For a chromed rider figure on a flying toy we need the left half of helmet and torso, 100,000 a year. Positions are y aft of the rotors' centre and z above the floor; x = 0 is the figure's middle plane, where the right half is cemented on. The right half has 1.5 mm holes, 3.3 mm deep, at y 4.4, z 62.4 and at y -9.5, z 71.3. An arm and a leg, moulded apart, are cemented on flat faces at x 5.6. Each has an oblong peg, 4.4 x 1.6 mm and 1.8 mm long, lying fore and aft at y -1.6, z 64.4 for the arm and y 10.6, z 60.8 for the leg. Rotor guards swing up behind y 19 and the seat below reaches z 54. The figure is likely to be used as a handle, with 0.8 N on it, and every gram costs flying time.

A solid torso this size would be heavy and would sink on its visible side, so the figure is a hollow shell of about 0.95 mm, split down the middle. Each half then draws sideways from a simple injection mould. ABS is the usual choice under chrome; the faces to be glued stay bare.

Two 3.1 mm bosses stand inside, one in the helmet and one in the back, and carry 1.4 mm pins that reach 1.8 mm into the other half. They are 16.5 mm apart, which sets the halves true while the cement dries. Solid bosses would be over three times as thick as the wall they stand on, and would leave sink marks that chrome shows up, most plainly on the side of the helmet. So each boss and its pin are a cross of two ribs, 3.1 and 1.4 mm across. The ribs are 0.55 mm thick at the wall, just under 0.6 of its own thickness, and half a degree of draft thins them to a little over 0.4 mm at the pin's tip.

The torso is cut flat at x 5.6 to seat the limbs. Their sockets are oblong with 0.03 mm of play all round, so an arm or leg can't turn while the cement dries and needs no jig. The visor is raised by 0.55 mm and the crest by 0.3 mm, enough to catch the light in chrome.

CAD program (build123d, mm):

```python
"""Rider left half."""

import math
from functools import cache
from build123d import *

WALL = 0.95
DRAFT = 1
HELMET_AT, HELMET_R, HELMET_W = (-9.5, 71.3), 7.2, 6.4
CHIN_AT, CHIN_R, CHIN_W = (-12.4, 68), 4.9, 4.8
HUMP_AT, HUMP_R, HUMP_W = (2.8, 64.2), 5.9, 4
VISOR, VISOR_RISE = [(-20, 69.2), (-8.8, 69.8, 1), (-9.4, 73, 1.5), (-18, 77)], 0.55
CREST_W, CREST_RISE = 2.4, 0.3
TORSO = [(-8.6, 63.4, 66, 1.4), (-7.6, 61, 67.8, 3.8), (-5.5, 59.2, 69.2, 5.8), (-2, 57.8, 69.8, 6.9), (2.5, 57, 69, 6.7), (7, 56.2, 67.2, 6.1), (11.5, 55, 65.4, 6.5), (15, 54.6, 63.4, 6), (17.3, 55.6, 61.6, 4), (18.3, 57.2, 59.8, 1.5)]  # y, z from, z to, half width
TORSO_FLAT = 5.6  # arms and legs are mouldings of their own, on flat seats
SHOULDER_KEY = (-1.6, 64.4)
HIP_KEY = (10.6, 60.8)
KEY = (4.4, 1.6)
PIN_L = 1.8
HALF_PINS, HALF_PIN_D = [(4.4, 62.4, 5.1), (*HELMET_AT, 5.8)], 1.4  # y, z, height of the boss
BOSS = 3.1
RIB, RIB_DRAFT = 0.55, 0.5  # bosses and pins are crosses of thin ribs, so that the chromed side doesn't sink


def outline(corners, plane=Plane.XY):
    """A face on the plane through corners (u, v) or (u, v, radius)."""
    points, runs = [Vector(*c[:2]) for c in corners], []
    for k, (corner, p) in enumerate(zip(corners, points)):
        back, ahead = (points[k - 1] - p).normalized(), (points[(k + 1) % len(points)] - p).normalized()
        radius, half = sum(corner[2:]), math.radians(back.get_angle(ahead)) / 2
        leg, rise = radius / math.tan(half), radius / math.sin(half) - radius
        runs.append([p + back * leg, p + (back + ahead).normalized() * rise, p + ahead * leg] if radius else [p])
    edges = []
    for run, following in zip(runs, runs[1:] + runs[:1]):
        edges += [Edge.make_three_point_arc(*run)] if len(run) == 3 else []
        edges.append(Edge.make_line(run[-1], following[0]))
    return plane * Face(Wire(edges))


def lean(height, degrees=DRAFT):
    """How far a drafted face leans over that height."""
    return abs(height) * math.tan(math.radians(degrees))


def box(x0, x1, y0, y1):
    return [(x0, y0), (x1, y0), (x1, y1), (x0, y1)]


def along_x(corners, x0, x1):
    """A side outline (y, z), drawn out from x0 to x1."""
    return Solid.extrude(outline(corners, Plane.YZ.offset(x0)), (x1 - x0, 0, 0))


def turned(corners, x=0, y=0, start=0, angle=360):
    """An outline (r, z), revolved about the upright through x, y."""
    return Solid.revolve(outline(corners, Plane.XZ), angle, Axis.Z).moved(Location((x, y, 0), start))


def post(x, y, d, z0, z1, degrees=DRAFT):
    """A round boss or core pin, d across at z0 and narrowing toward z1."""
    return turned([(0, z0), (d / 2, z0), (d / 2 - lean(z1 - z0, degrees), z1), (0, z1)], x, y)


def oval(centre, across, tall, along, camber=0, start=180):
    """An ellipse whose half widths are across (along x) and tall, on the plane square to along; camber arches a section along y upward."""
    plane = Plane(centre, x_dir=(1, 0, 0), z_dir=along)
    turns = [math.radians(start + 360 * k / 16) for k in range(16)]
    return Wire([Edge.make_spline([plane.from_local_coords((across * math.cos(t), tall * math.sin(t) - camber * math.sin(t) ** 2)) for t in turns], periodic=True, parameters=list(range(17)))])


def globe(y, z, radius, half_width):
    """A ball that is flattened along x."""
    with BuildPart() as ball:
        with BuildSketch(Plane((0, y, z), x_dir=(0, 0.8, -0.6), z_dir=(0, -0.6, -0.8))):
            with BuildLine():
                arc = Spline([(radius * math.cos(math.radians(a)), half_width * math.sin(math.radians(a))) for a in range(-84, 85, 21)])
                Polyline(arc @ 1, (0, (arc @ 1).Y), (0, (arc @ 0).Y), arc @ 0)
            make_face()
        revolve(axis=Axis((0, y, z), (1, 0, 0)))
    return ball.part


def peg(y, z, d, x0, x1, degrees=DRAFT):
    """A round peg along x, d across at x0 and narrowing toward x1."""
    return post(0, 0, d, x0, x1, degrees).moved(Location((0, y, z), (0, 90, 0)))


def crossed_ribs(y, z, root):
    """Two ribs that cross on an axis along x, RIB thick at their root in the wall and thinning to the pin's tip."""
    half, tip = RIB / 2, RIB / 2 - lean(root + PIN_L, RIB_DRAFT)
    rib = Solid.extrude(outline([(-PIN_L, -tip), (root, -half), (root, half), (-PIN_L, tip)], Plane.XZ.offset(BOSS)), (0, 2 * BOSS, 0))
    return [rib.moved(Location((0, y, z), (turn, 0, 0))) for turn in (0, 90)]


def key(y, z, x0, x1, play=0):
    """An oblong peg along x, or with play its socket."""
    length, height = [size / 2 + play for size in KEY]
    return along_x([(y + u, z + v, height - 0.1) for u, v in box(-length, length, -height, height)], x0, x1)


@cache
def rider_form(wall=0):
    rows = [(min(max(y, TORSO[0][0] + 1.9 * wall), TORSO[-1][0] - 1.7 * wall), *sizes) for y, *sizes in (TORSO[1:-1] if wall else TORSO)]
    with BuildPart() as form:
        add(Solid.make_loft([oval((0, y, (low + high) / 2), half - 1.15 * wall, (high - low) / 2 - 1.25 * wall, (0, 1, 0)) for y, low, high, half in rows]))
        add(along_x(box(-30, 30, 40, 90), wall - TORSO_FLAT, TORSO_FLAT - wall), mode=Mode.INTERSECT)
        for at, radius, half_width in ((HELMET_AT, HELMET_R, HELMET_W), (CHIN_AT, CHIN_R, CHIN_W), (HUMP_AT, HUMP_R, HUMP_W)):
            add(globe(*at, radius - wall, half_width - wall))
        if not wall:
            add(globe(*HELMET_AT, HELMET_R + VISOR_RISE, HELMET_W + VISOR_RISE) & along_x(VISOR, -10, 10))
            add(globe(*HELMET_AT, HELMET_R + CREST_RISE, HELMET_W) & along_x(box(-30, 0, HELMET_AT[1] + 1, 90), -CREST_W / 2, CREST_W / 2))
    return form.part


@cache
def rider_half():
    """The port half of helmet and torso, with its two bosses and the holes for the limbs."""
    with BuildPart() as half:
        add(rider_form())
        add(rider_form(WALL), mode=Mode.SUBTRACT)
        add([peg(y, z, BOSS, -1, height, -DRAFT) & rib for y, z, height in HALF_PINS for rib in crossed_ribs(y, z, height)])
        split(bisect_by=Plane.YZ)
        add([key(y, z, TORSO_FLAT - 2.5, TORSO_FLAT + 1, 0.03) for y, z in (SHOULDER_KEY, HIP_KEY)], mode=Mode.SUBTRACT)
    return half.part


with BuildPart() as half:
    add(rider_half())
    add([peg(y, z, HALF_PIN_D, 0, -PIN_L) & rib for y, z, height in HALF_PINS for rib in crossed_ribs(y, z, height)])

result = half.part
```
